A face cutter for steel plate is driven by a bought angle motor through this shaft. Datum: the cutter's rear face, y toward the motor.

- Cutter: bore 22, 11 deep; two 4.2 mm pin holes at radius 15.5, 5 deep. An M12 screw through its middle ends at y 11.5. Its cutting face is at y −32.
- Shaft seal 40 × 47 × 4, at y 2 to 6.
- Two ball bearings 25 × 52 × 15, at y 11 to 26 and y 47 to 62, with a 21 mm sleeve between them.
- Motor's output: bore 16 with a 5 mm keyway, from y 70 to y 96.
- Speed 1,800 to 5,850 rpm, torque 8 N m, side force at the cutter 600 N.
- Grease inside, chips outside. The cutter must come off without opening the bearings.
- 300 a year.

The side force bends the shaft most at the front bearing's centre, 50.5 mm behind the cutting face. That is 30 N m, or 21 MPa on 25 mm with the M12 hole inside. The keyed 16 mm tail sees about 19 MPa in torsion. Stress is low, so wear decides.

At 5,850 rpm the 40 mm seal land runs at 12 m/s. I take 42CrMo4, induction-harden that land and grind it with the journals. The rest is blackened.

The cutter centres on a pilot of 21.98 mm, 10 mm long. Two 4 mm pins carry the torque, 258 N each, and the M12 screw only clamps, with 21.5 mm of thread.

A 32 mm shoulder stops the front bearing, and a circlip groove behind the rear one holds the set. Between the journals the shaft drops to 24.7 mm, so the front bearing is a press fit only over the two journals. Chamfers lead in seal and bearings.

CAD program (CadQuery, mm):

```python
"""Spindle. z runs toward the cutter, whose rear face is at z = -42, so the brief's y is -42 - z."""

import cadquery as cq

PITCH = {3: 0.5, 4: 0.7, 5: 0.8, 6: 1, 8: 1.25, 10: 1.5, 12: 1.75, 14: 2}
QUILL_BEARINGS = (-68, -104)
SPINDLE_JOURNAL, ARBOR_D, SEAL_D, TAIL_D = 25.01, 21.98, 40, 15.98
CUTTER_BACK = -42
LEAD_INS = [(SEAL_D - 1.6, CUTTER_BACK), (SEAL_D, CUTTER_BACK - 1.8)], [(SPINDLE_JOURNAL, -107.2), (24, -108)]  # for seal and bearings

DRIVE_PINS = [(15.5, 0), (-15.5, 0)]


def turn(*profile):
    """Revolves a profile of (diameter, z) about z."""
    points = [(d / 2, z) for d, z in profile]
    return cq.Workplane("XZ").polyline(points).close().revolve(360, (0, 0, 0), (0, 1, 0))


def steps(*rows):
    """The profile of a stepped shaft or bore, from rows (diameter, from z, to z)."""
    return [(d, z) for d, *ends in rows for z in ends]


def drill(places, z, d, depth):
    """Holes from z down to depth at each place."""
    return cq.Workplane("XY", origin=(0, 0, z)).pushPoints(places).circle(d / 2).extrude(-depth)


def tap(places, z, d, depth):
    """Blind threads; the core hole goes two pitches further."""
    core = drill(places, z, round(d - PITCH[d] + 0.01, 1), depth + 2 * PITCH[d])
    return drill(places, z, d, depth).union(core)


def keyway(d, z, length, width=4):
    """DIN 6885 keyseat on the +x side of a shaft."""
    seat = cq.Workplane("YZ", origin=(d / 2 - 0.6 * width - 0.1, 0, z))
    return seat.slot2D(length, width, 90).extrude(width)


front, rear = QUILL_BEARINGS
nose = CUTTER_BACK + 10
spindle = (
    turn((0, nose), (21, nose), (ARBOR_D, nose - 0.5), (ARBOR_D, CUTTER_BACK), *LEAD_INS[0], (SEAL_D, front + 16),
         *steps((32, front + 16, front + 15), (SPINDLE_JOURNAL, front + 15, front - 2), (24.7, front - 2, rear + 17), (SPINDLE_JOURNAL, rear + 17, rear), (23.9, rear, rear - 1.3)),
         (SPINDLE_JOURNAL, rear - 1.3), *LEAD_INS[1], *steps((TAIL_D, -108, -134.5)), (15, -135), (0, -135))
    .cut(tap([(0, 0)], nose, 12, 27.5))
    .cut(drill(DRIVE_PINS, CUTTER_BACK, 4, 7))
    .cut(keyway(16, -123, 16, 5))
)

result = spindle
```
